Job: hold down the sheet steel cover of a hydraulic puller's oil reservoir. The cover's top is the datum.

Neighbours
- Cover: 1.5 mm sheet, flat on top over 68 mm, then falling away in a 12 mm radius; centre hole 24.5 mm.
- Pump barrel: M24 x 1.5 outside thread, from 1 mm below the datum to 15 mm above it.
- A lever collar 30 mm across turns on the barrel from 15 mm up. Its lug sweeps a circle of 35 mm radius, from about 17 mm up.

Demands
- Spread the clamping force, so that the thin cover doesn't dent when the tool is dropped or dragged.
- Never touch the collar.
- Come off for service of the reservoir, but not by hand.
- Resist oil and damp.

Yearly need: 3,000.

The load is light and the shape is round, so the nut is turned from free-cutting steel 11SMnPb30 and blackened.

Its underside is flat and 68 mm across, as wide as the cover's flat, so it backs the thin sheet right out to the corner radius. Above this foot the rim narrows to 64 mm. The flange is 9 mm thick.

A 29 mm boss carries the M24 x 1.5 thread up to 14 mm, for more engagement than the flange alone would give. It ends 1 mm below the turning collar, and its diameter stays within the collar's 30 mm. The flange's top is more than 8 mm below the sweeping lug.

There is little height for spanner flats under the lever. Two blind 5 mm holes, 25 mm from the axis and 5 mm deep, take a pin spanner from above instead. They stop short of the underside, so the cover isn't scratched and no dirt gets through.

The part in FreeCAD (millimetres):

```python
"""Cover nut. Heights count from the lower end of the puller's body, so the cover's top, the datum, lies at z = 284."""

import math
import FreeCAD as App
import Part
from FreeCAD import Vector

DRILL_SLOPE = math.tan(math.radians(59))  # 118 degree drill point
COVER_TOP = 284
CAP_D = 64
CAP_FOOT_D = 68
CAP_H = 9
CAP_BOSS_D = 29
CAP_THREAD = 24
CAP_TOP = 298
CAP_HOLE, CAP_HOLE_AT, CAP_HOLE_DEPTH = 5, 25, 5  # for a pin spanner


def turned(points):
    """Solid of revolution about z from a closed outline of (radius, z) points."""
    outline = [Vector(r, 0, z) for r, z in points]
    face = Part.Face(Part.makePolygon(outline + outline[:1]))
    return face.revolve(Vector(0, 0, 0), Vector(0, 0, 1), 360)


def drilled(d, start, end):
    """What a drill takes out down along z: full size from start to end, then its point."""
    tip = end - d / 2 / DRILL_SLOPE
    return turned([(0, start), (d / 2, start), (d / 2, end), (0, tip)])


def circles(shape, r, z):
    """The circular edges of radius r at height z."""
    return [
        e for e in shape.Edges
        if isinstance(e.Curve, Part.Circle)
        and abs(e.Curve.Center.z - z) < 0.01
        and abs(e.Curve.Radius - r) < 0.01
    ]


nut = turned([
    (CAP_THREAD / 2, CAP_TOP),
    (CAP_BOSS_D / 2 - 0.5, CAP_TOP),
    (CAP_BOSS_D / 2, CAP_TOP - 0.5),
    (CAP_BOSS_D / 2, COVER_TOP + CAP_H),
    (CAP_D / 2 - 1, COVER_TOP + CAP_H),
    (CAP_D / 2, COVER_TOP + CAP_H - 1),
    (CAP_D / 2, COVER_TOP + 4),
    (CAP_FOOT_D / 2, COVER_TOP + 1),
    (CAP_FOOT_D / 2, COVER_TOP),
    (CAP_THREAD / 2, COVER_TOP),
])

# Round the foot of the boss and the top of the flared foot
nut = nut.makeFillet(1, circles(nut, CAP_BOSS_D / 2, COVER_TOP + CAP_H))
nut = nut.makeFillet(3, circles(nut, CAP_D / 2, COVER_TOP + 4))

cap_hole = drilled(CAP_HOLE, CAP_TOP, COVER_TOP + CAP_H - CAP_HOLE_DEPTH)
for x in (CAP_HOLE_AT, -CAP_HOLE_AT):
    nut = nut.cut(cap_hole.translated(Vector(x, 0, 0)))

result = nut
Part.show(result)
```
